This is the swinging half of a drone arm's folding joint; 2,400 a year.

Datum: the split plane on the boom's axis, x outward, z up. The 30 mm outer boom starts at x = 11. A clamp ring, 34 bore, sits at x = 60 to 69, and two 3 mm countersunk pins enter level at x = 45. The fixed half offers a slot 12.1 high and an upright 5 mm pin at y = 12, on which a friction ring 6 mm outside and 11 long must sit fast in your part. The arm swings 120 degrees.

A hand nut, bore 37, bridges the split. Its lip, bore 34.3, pulls inward on your part at x = 23, and it slides back to the clamp ring. A spring strip 8 wide wraps your part on a 32.8 diameter, centred at x = 15.5, and is stopped from turning by a 3 mm pin from above.

Leads with a 16 x 8 plug pass through. Full thrust bends the joint with 31.5 N m.

Most surfaces are round about the boom's axis, so I turn the part from 6061 and then mill the hinge.

The socket is 34 mm outside and 30.1 inside, so the nut's lip slides over it. It is slit for 18 mm from its mouth so the ring can squeeze it on the boom. The flange ahead of it is 36.92 mm in diameter, only 0.08 under the nut's bore, so the nut carries bending as a sleeve. Its shoulder at x = 23 takes the lip.

The strip's groove leaves a wall of 1.35 mm. Even without the boom inside, that section sees only about 30 MPa. The hole for the strip's pin lies at its top, where thrust bends it most, and about triples this at its edge: some 95 MPa, a third of the 275 at which 6061-T6 yields.

The tongue is 12 mm high for the 12.1 slot and has a 6 mm hole for the friction ring. A flat end face butts when the arm is open, and a bevel at 60 degrees to it is the stop at 120 degrees. The cable opening is 19 mm, shifted 4 mm away from the pivot, with a chamfered edge to spare the leads.

The part in build123d (millimetres):

```python
"""Fold tongue."""

import math
from build123d import *

BOOM_D = 30
PITCH = {3: 0.5, 4: 0.7, 5: 0.8, 6: 1}
PIN_D = 3


def polar(r, angle, side=0.0):
    """The point r out along that bearing and so far to its left."""
    c, s = math.cos(math.radians(angle)), math.sin(math.radians(angle))
    return r * c - side * s, r * s + side * c


FOLD = 120
PIVOT_Y = 12
BUSH_D = 6
KNUCKLE_R, KNUCKLE_BLEND, KNUCKLE_ROOM, KNUCKLE_ENVELOPE = 4.5, 5.2, 8.4, 36.4
TONGUE_W = 12
TONGUE_STEP_Y = -1
TONGUE_STEP_R = 3.2
WAY_D, WAY_Y, WAY_CHAMFER, WAY_MOUTH = 19, -4, 1, 21.4  # passes an XT60 plug
SLEEVE_D = 34
SOCKET_BORE = 30.1
SOCKET_FLOOR = 11
TONGUE_L = 70
SLIT_W, SLIT_L = 2, 18
TONGUE_PIN_X = 45
SOCKET_PIN_L = 4
SOCKET_PIN_HEAD, SOCKET_PIN_SUNK = 5, 0.2  # their bright heads lie just under the sleeve's face, so that the nut slides over them
SOCKET_PIN_SINK = SOCKET_PIN_HEAD + 2 * SOCKET_PIN_SUNK
LOCK_THREAD = 39.2
LOCK_ROOT = 36.8
LOCK_PLAY = 0.2
NUT_L = 41
NUT_X = -13
NUT_LIP = 5
NUT_BORE = LOCK_ROOT + LOCK_PLAY
FLANGE_D = NUT_BORE - 0.08
FLANGE_L = NUT_X + NUT_L - NUT_LIP
FLANGE_CHAMFER = 0.4
SPRING_X = 15.5
SPRING_SEAT_D = 32.8
SPRING_SEAT_W = 8.2
EDGE = 0.5  # lead-in chamfers
UP = (Align.CENTER, Align.CENTER, Align.MIN)


def facing(point, way):
    """A place whose z axis points that way."""
    return Plane(origin=point, z_dir=way).location


def turned(profile, axis=Axis.Z):
    """A solid of revolution from rows of diameter and place along the axis."""
    with BuildPart() as body:
        with BuildSketch(Plane.XZ):
            Polygon(*[(d / 2, at) if axis == Axis.Z else (at, d / 2) for d, at in profile], align=None)
        revolve(axis=axis)
    return body.part


def bore(d, point, way, depth, tip=False):
    """Cuts a hole into the part in hand, from a point along a direction; tip: the narrower core hole goes three pitches deeper."""
    with Locations(facing(point, way)):
        Cylinder(d / 2, depth, align=UP, mode=Mode.SUBTRACT)
        if tip:
            core = d - PITCH[d]
            with Locations((0, 0, depth)):
                Cylinder(core / 2, 3 * PITCH[d], align=UP, mode=Mode.SUBTRACT)


def cross_hole(d, point, way, length):
    bore(d, Vector(point) - Vector(way) * length / 2, way, length)


SPRING_SEAT = (SPRING_X + SPRING_SEAT_W / 2, SPRING_X - SPRING_SEAT_W / 2)
TONGUE_OUTSIDE = [(SLEEVE_D - 2 * EDGE, TONGUE_L), (SLEEVE_D, TONGUE_L - EDGE), (SLEEVE_D, FLANGE_L), (FLANGE_D - 2 * FLANGE_CHAMFER, FLANGE_L), (FLANGE_D, FLANGE_L - FLANGE_CHAMFER),
                  (FLANGE_D, SPRING_SEAT[0]), *((SPRING_SEAT_D, x) for x in SPRING_SEAT), (FLANGE_D, SPRING_SEAT[1]),
                  (FLANGE_D, 1), (KNUCKLE_ENVELOPE, 0), (KNUCKLE_ENVELOPE, -KNUCKLE_R - EDGE)]


def knuckle_outline(way):
    """Seen along the pivot: butt face, knuckle and bevel of the half that lies toward way (1 or -1) of the split."""
    reach, far = LOCK_THREAD, TONGUE_L + 5
    bevel = polar(2 * (LOCK_THREAD / 2 + 2 - PIVOT_Y), 90 - way * FOLD / 2)
    with BuildSketch() as outline:
        Polygon(*[(0, PIVOT_Y), (0, -reach / 2 - 2), (way * far, -reach / 2 - 2), (way * far, PIVOT_Y + bevel[1]), (bevel[0], PIVOT_Y + bevel[1])][::way], align=None)
        with Locations((0, PIVOT_Y)):
            Circle(KNUCKLE_R)
        for angle in (-90, 90 - way * FOLD / 2):
            x, y = polar(KNUCKLE_R, angle)
            fillet(outline.vertices().sort_by_distance((x, PIVOT_Y + y, 0))[0], KNUCKLE_BLEND)
    return outline.sketch


def fold_socket(outside, way, pin_x):
    """What both halves of the fold share: the slit socket for a boom, the knuckle and the cable way."""
    mouth = outside[0][1]
    with BuildPart() as socket:
        add(turned([*outside, (0, outside[-1][1]), (0, way * SOCKET_FLOOR), (SOCKET_BORE, way * SOCKET_FLOOR), (SOCKET_BORE, mouth - way * EDGE), (SOCKET_BORE + 2 * EDGE, mouth)], Axis.X))
        extrude(knuckle_outline(way), amount=LOCK_THREAD, both=True, mode=Mode.INTERSECT)
        cross_hole(WAY_D, (0, WAY_Y, 0), (1, 0, 0), 2 * SOCKET_FLOOR + 2)
        with Locations((0, WAY_Y, 0)):
            add(turned([(0, way * WAY_CHAMFER), (WAY_D, way * WAY_CHAMFER), (WAY_D + 2 * WAY_CHAMFER, 0), (WAY_MOUTH, 0), (WAY_MOUTH, -way * SOCKET_FLOOR), (0, -way * SOCKET_FLOOR)], Axis.X), mode=Mode.SUBTRACT)
        with Locations(*[facing((pin_x, side * SLEEVE_D / 2, 0), (0, side, 0)) for side in (1, -1)]):
            CounterSinkHole(PIN_D / 2, SOCKET_PIN_SINK / 2, SOCKET_PIN_L, counter_sink_angle=90)
        with BuildSketch():
            with Locations((mouth, 0)):
                SlotOverall(2 * SLIT_L, SLIT_W)
        extrude(amount=-SLEEVE_D, mode=Mode.SUBTRACT)
    return socket.part


with BuildPart() as tongue:
    add(fold_socket(TONGUE_OUTSIDE, 1, TONGUE_PIN_X))
    bore(PIN_D, (SPRING_X, 0, 0), (0, 0, 1), FLANGE_D)
    with BuildSketch(Plane.YZ.offset(KNUCKLE_ROOM)):
        with Locations(*[(TONGUE_STEP_Y + BOOM_D / 2, side * (TONGUE_W + BOOM_D) / 2) for side in (1, -1)]):
            RectangleRounded(BOOM_D, BOOM_D, TONGUE_STEP_R)
    extrude(amount=-2 * KNUCKLE_ROOM, mode=Mode.SUBTRACT)
    cross_hole(BUSH_D, (0, PIVOT_Y, 0), (0, 0, 1), LOCK_THREAD)

result = tongue.part
```
